Datum: the outer face of a robot joint's output flange; z runs along the joint's axis into the joint.

- Job: lead four loose wires through the joint's hollow motor shaft, and carry the output's rotation to an encoder ring at the far end.
- Output flange: a recess 24 mm across and 1.5 mm deep, then a 20.04 mm bore from z = 1.5 to 7.5.
- Motor shaft: 22 mm bore from z = 8 to 144, turning at up to 2,020 rpm. It must not be touched.
- Encoder ring: 20 mm bore, z = 144.6 to 149.5, held by a light set screw.
- Ball bearing 20 × 27 × 4 mm: z = 150.1 to 154.1.
- A fixed rubber grommet begins at z = 154.4.
- The wires twist by a turn each way and rub at the flange end.
- Load: bearing drag only. 8,000 a year.

Almost nothing loads this tube, so room decides its shape. The outside is 19.98 mm: a sliding fit in encoder ring and bearing, and 1 mm clear of the spinning shaft all round. A 17 mm bore leaves the wires as much space as a 1.5 mm wall allows, and that wall stays round under a lightly tightened set screw.

In the flange's bore the same diameter leaves 0.03 mm all round for adhesive. A collar 23 mm across and 1.5 mm thick drops into the recess, sets the depth and lies flush. The mouth inside it is rounded to 1.5 mm, because the wires rub there whenever the joint turns.

At 153.8 mm long, the tube fills 3.7 mm of the bearing's 4 mm and ends 0.6 mm short of the grommet. It is turned from drawn 6061 tube, which already has nearly the right bore.

The model, in build123d:

```python
"""Shoulder cable tube. z = 0 is where the axes of joint and neck cross; the brief's datum, the flange's outer face, lies at z = -91.5."""

import math
from dataclasses import dataclass
from build123d import *

sin = lambda degrees: math.sin(math.radians(degrees))
cos = lambda degrees: math.cos(math.radians(degrees))
tan = lambda degrees: math.tan(math.radians(degrees))
polar = lambda r, degrees: (r * cos(degrees), r * sin(degrees))
circle_of = lambda r, count, start=0: [polar(r, start + 360 * k / count) for k in range(count)]
EDGE_BREAK = 0.3
PILOT_PLAY = 0.04  # on the diameter
BEARING_PLAY = 0.02  # of the ring that slides or is bonded, on the diameter
VEE_DEPTH = 3
VEE_INSET = 12.5
VEE_HALF_BAND = 6
PILOT_LENGTH = 3
COLLAR_BORE_R = 39
COLLAR_LENGTH = 7.5
COLLAR_SEAT, COLLAR_THROAT_R = 1, 36
GEAR_RATIO = 101
GEAR_EFFICIENCY = 0.8
FIXED_BOLTS, OUTPUT_BOLTS = 12, 16
PLATE_SCREW_ANGLES = (30, 150, 210, 330)
PLATE = 4
WAVE_SPRING, CLUTCH_SPRING = 1.8, 2.4  # both are drawn as plain rings of their fitted height
CLUTCH_FRICTION = 0.18  # bronze on steel, dry
SPLINE_RIM, GENERATOR_GAP, TUBE_COLLAR = 2.5, 4, 1.5
GENERATOR_PLAY = 0.2
BRAKE_ANGLE = 240
BRAKE_STEM = 2.5
STAR = 2
STAR_GAP = 0.55
FRICTION_WASHER = 1
WASHER_RIM = 4.5
BOARD = 1.6
BOARD_POST = 10
COVER_POST = 15
COVER = 1.5
HEAD_HEIGHT = 9
HEAD_SCREW_PITCH = 17
OUTPUT_RING = 1.2
RING_HUB = 4.9
READ_GAP = 0.3
STEADY_BEARING = 4
STEADY_ROOM = 1.3
HEAT_WIDTH = 9
HEAT_GAP = 1.5
HEAT_SCREW_ANGLES = (62, 118)
DRIVE_PLUGS = {"J1": (0, 1.5), "J2": (0, -10), "J3": (-3, -20), "J4": (3, -20), "J5": (0, 15)}
SHOULDER_PLUGS = {"J1": (0, 2), "J2": (1, -17.5), "J3": (-2, -31.5), "J4": (4, -31.5), "J5": (2, 24)}
ENCODER_PLUGS = {"J7": (17.3, ("GND", "ENC_Z", "ENC_A", "+3V3", "ENC_B")), "J8": (27.7, ("GND", "ABS_CS", "ABS_CLK", "+3V3", "ABS_DATA", "GND"))}


@dataclass(frozen=True)
class Size:
    """One size of joint. Its frame: z along the joint's axis toward the cap, x along the neck, zero where the two cross."""

    name: str
    r: float
    wall: float
    mouth: float
    neck: float
    neck_wall: float
    band: float
    crotch: float
    saddle: float
    rim: float
    slant: float
    cap_top: float
    cap_tilt: float
    cap_edge: float
    gear: int
    gear_r: float
    spline_r: float
    teeth_r: float
    gear_face: float
    spline_h: float
    roller_h: float
    brim_h: float
    fixed_r: float
    output_r: float
    bolt: int
    bolt_length: int
    bulkhead: float
    pilot_r: float
    bearing: str
    journal_r: float
    bearing_r: float
    bearing_h: float
    seal_r: float
    seal_h: float
    nose_r: float
    nose_seal_r: float
    end_r: float
    groove_r: float
    circlip: float
    flat: float
    star_ring: float
    shaft_bore_r: float
    tube_r: float
    tube_bore_r: float
    steady: str
    steady_r: float
    ring_r: float
    bundle: float
    stator_r: float
    gap_r: float
    rotor_bore_r: float
    stack_z: float
    stack: float
    winding: float
    post_r: float
    post_angles: tuple
    cap_post: float
    head_angle: float
    disc_r: float
    motor_torque: float
    motor_amps: float
    brake_torque: float
    preload: int
    gear_torque: float
    peak: float
    waist: float = 0  # length of the relief that lightens the motor shaft under the rotor's middle

    clamped = property(lambda s: s.pilot_r > 0)
    vee_r = property(lambda s: s.r - VEE_INSET)
    vee_root_r = property(lambda s: s.vee_r - VEE_DEPTH)
    flange_r = property(lambda s: s.vee_root_r if s.clamped else COLLAR_BORE_R - PILOT_PLAY / 2)
    flange_face = property(lambda s: -s.mouth - s.band + (VEE_HALF_BAND if s.clamped else -COLLAR_SEAT))
    flange_front = property(lambda s: s.flange_face - (PILOT_LENGTH if s.clamped else 0))
    rim_r = property(lambda s: s.spline_r + SPLINE_RIM)
    generator_clip_z = property(lambda s: s.gear_face + GENERATOR_GAP - GENERATOR_PLAY - s.circlip)
    drive_flat_r = property(lambda s: max(s.end_r - s.flat, s.nose_r + 0.1))
    neck_end = property(lambda s: s.neck + (VEE_HALF_BAND if s.clamped else COLLAR_LENGTH))
    throat_r = property(lambda s: s.pilot_r if s.clamped else COLLAR_THROAT_R)
    roller_z = property(lambda s: s.gear_face + s.spline_h)
    gear_top = property(lambda s: s.roller_z + s.roller_h + s.brim_h)
    floor = property(lambda s: s.gear_top + s.bulkhead)
    front_bearing = property(lambda s: s.gear_top + s.seal_h + 1)
    hub_top = property(lambda s: s.front_bearing + s.bearing_h)
    stack_top = property(lambda s: s.stack_z + s.stack)
    sleeve_r = property(lambda s: s.stator_r + s.wall)
    sleeve_top = property(lambda s: s.stack_top + s.winding + 3)
    boss_r = property(lambda s: s.stator_r + 6)
    plate_top = property(lambda s: s.sleeve_top + PLATE)
    plate_chord = property(lambda s: s.stator_r + 7)
    rear_bearing = property(lambda s: s.plate_top - 2 - WAVE_SPRING - s.bearing_h)
    brake_z = property(lambda s: s.plate_top + 1)
    circlip_z = property(lambda s: s.brake_z + 2 * FRICTION_WASHER + STAR + CLUTCH_SPRING)
    clutch_force = property(lambda s: round(1000 * s.brake_torque / (2 * CLUTCH_FRICTION * (s.end_r + WASHER_RIM / 3)), -1))
    star_r = property(lambda s: s.boss_r - BRAKE_STEM / 2 - STAR_GAP)
    hub_r = property(lambda s: s.end_r + 3.5)
    board_z = property(lambda s: s.plate_top + BOARD_POST)
    board_top = property(lambda s: s.board_z + BOARD)
    board_r = property(lambda s: s.post_r + 5)
    board_chord = property(lambda s: s.post_r + (1 if s.r < 50 else -3))
    cover_z = property(lambda s: s.board_top + COVER_POST)
    cover_top = property(lambda s: s.cover_z + COVER)
    well_z = property(lambda s: s.cover_top + s.cap_post)
    ring_z = property(lambda s: s.board_top + HEAD_HEIGHT - READ_GAP - OUTPUT_RING)
    steady_z = property(lambda s: s.ring_z + RING_HUB + 0.6)
    tube_top = property(lambda s: s.steady_z + STEADY_BEARING - 0.3)
    grommet_z = property(lambda s: s.steady_z + STEADY_BEARING + STEADY_ROOM)
    rated = property(lambda s: min(s.gear_torque, round(s.motor_torque * GEAR_RATIO * GEAR_EFFICIENCY)))
    heat_radii = property(lambda s: (s.star_r + HEAT_GAP, max(s.post_r + 3.5, s.star_r + HEAT_GAP + HEAT_WIDTH)))
    heat_screws = property(lambda s: [polar(sum(s.heat_radii) / 2, a) for a in HEAT_SCREW_ANGLES if s.clamped])
    encoder_plugs = property(lambda s: {ref: (s.head_r + 2, s.head_angle - math.degrees(along / (s.head_r + 2))) for ref, (along, _) in ENCODER_PLUGS.items()})
    head_r = property(lambda s: min(s.boss_r + 4, s.post_r - 1))
    posts = property(lambda s: [polar(s.post_r, a) for a in s.post_angles])
    plate_screws = property(lambda s: [polar(s.boss_r, a) for a in PLATE_SCREW_ANGLES])
    brake_at = property(lambda s: polar(s.boss_r, BRAKE_ANGLE))
    fixed_bolts = property(lambda s: circle_of(s.fixed_r, FIXED_BOLTS, 180 / FIXED_BOLTS))
    output_bolts = property(lambda s: circle_of(s.output_r, OUTPUT_BOLTS, 180 / OUTPUT_BOLTS))
    output_seat = property(lambda s: s.flange_face + s.bolt + 0.3)
    head_screws = property(lambda s: [(s.head_r * cos(s.head_angle) - v * sin(s.head_angle), s.head_r * sin(s.head_angle) + v * cos(s.head_angle))
                                      for v in (-HEAD_SCREW_PITCH / 2, HEAD_SCREW_PITCH / 2)])
    plug_r = property(lambda s: s.board_chord - (9 if s.clamped else 6.5))
    plugs = property(lambda s: {ref: (s.plug_r + out, math.degrees(along / s.plug_r)) for ref, (out, along) in (SHOULDER_PLUGS if s is SHOULDER else DRIVE_PLUGS).items()})


SHOULDER = Size(
    "Shoulder", r=75.5, wall=4.5, mouth=81.5, neck=81.5, neck_wall=8, band=13, crotch=5, saddle=32,
    rim=61, slant=15, cap_top=90, cap_tilt=6, cap_edge=11,
    gear=32, gear_r=71, spline_r=55, teeth_r=41, gear_face=-80, spline_h=17, roller_h=23.5, brim_h=3.5,
    fixed_r=66, output_r=50, bolt=5, bolt_length=35, bulkhead=10, pilot_r=43,
    bearing="6806", journal_r=15, bearing_r=21, bearing_h=7, seal_r=18.5, seal_h=4, nose_r=12.5, nose_seal_r=16,
    end_r=14, groove_r=13.3, circlip=1.5, flat=1, star_ring=4.2, shaft_bore_r=11, tube_r=10, tube_bore_r=8.5, bundle=4.2,
    steady="6704", steady_r=13.5, ring_r=24.5,
    stator_r=44, gap_r=28, rotor_bore_r=18, stack_z=-16, stack=36, winding=7,
    post_r=63, post_angles=(45, 135, 225, 315), cap_post=15, head_angle=180, disc_r=40,
    motor_torque=3.4, motor_amps=14, brake_torque=4.4, preload=250, gear_torque=281, peak=330)


def outline(points):
    """A face in XY through corners (u, v). A third number rounds that corner, or chamfers it if it is negative."""
    corners = []
    for before, (u, v, *size), after in zip(points[-1:] + points[:-1], points, points[1:] + points[:1]):
        p = Vector(u, v)
        a, b = (Vector(*before[:2]) - p).normalized(), (Vector(*after[:2]) - p).normalized()
        if not size:
            corners.append([p])
        elif size[0] < 0:
            corners.append([p - a * size[0], p - b * size[0]])
        else:
            half = a.get_angle(b) / 2
            leg = size[0] / tan(half)
            corners.append([p + a * leg, p + (a + b).normalized() * size[0] * (1 / sin(half) - 1), p + b * leg])
    edges = []
    for here, there in zip(corners, corners[1:] + corners[:1]):
        if len(here) > 1:
            edges.append(Edge.make_three_point_arc(*here) if len(here) == 3 else Edge.make_line(*here))
        if (there[0] - here[-1]).length > 1e-6:
            edges.append(Edge.make_line(here[-1], there[0]))
    face = Face(Wire(edges))
    return face if face.normal_at().Z > 0 else -face


def section(points):
    """Half the section of a turned piece, through corners (r, z)."""
    return Plane.XZ * outline(points)


def cable_tube_profile(s):
    """The wires lie loose in it, and leave over its rounded mouth."""
    foot, body, collar = s.flange_front, s.tube_r - BEARING_PLAY / 2, s.tube_r + TUBE_COLLAR
    return [(s.tube_bore_r, foot, TUBE_COLLAR), (collar, foot), (collar, foot + TUBE_COLLAR), (body, foot + TUBE_COLLAR),
            (body, s.tube_top, -0.2), (s.tube_bore_r, s.tube_top, -EDGE_BREAK)]


s = SHOULDER

with BuildPart() as tube:
    revolve(section(cable_tube_profile(s)), Axis.Z)

result = tube.part
```
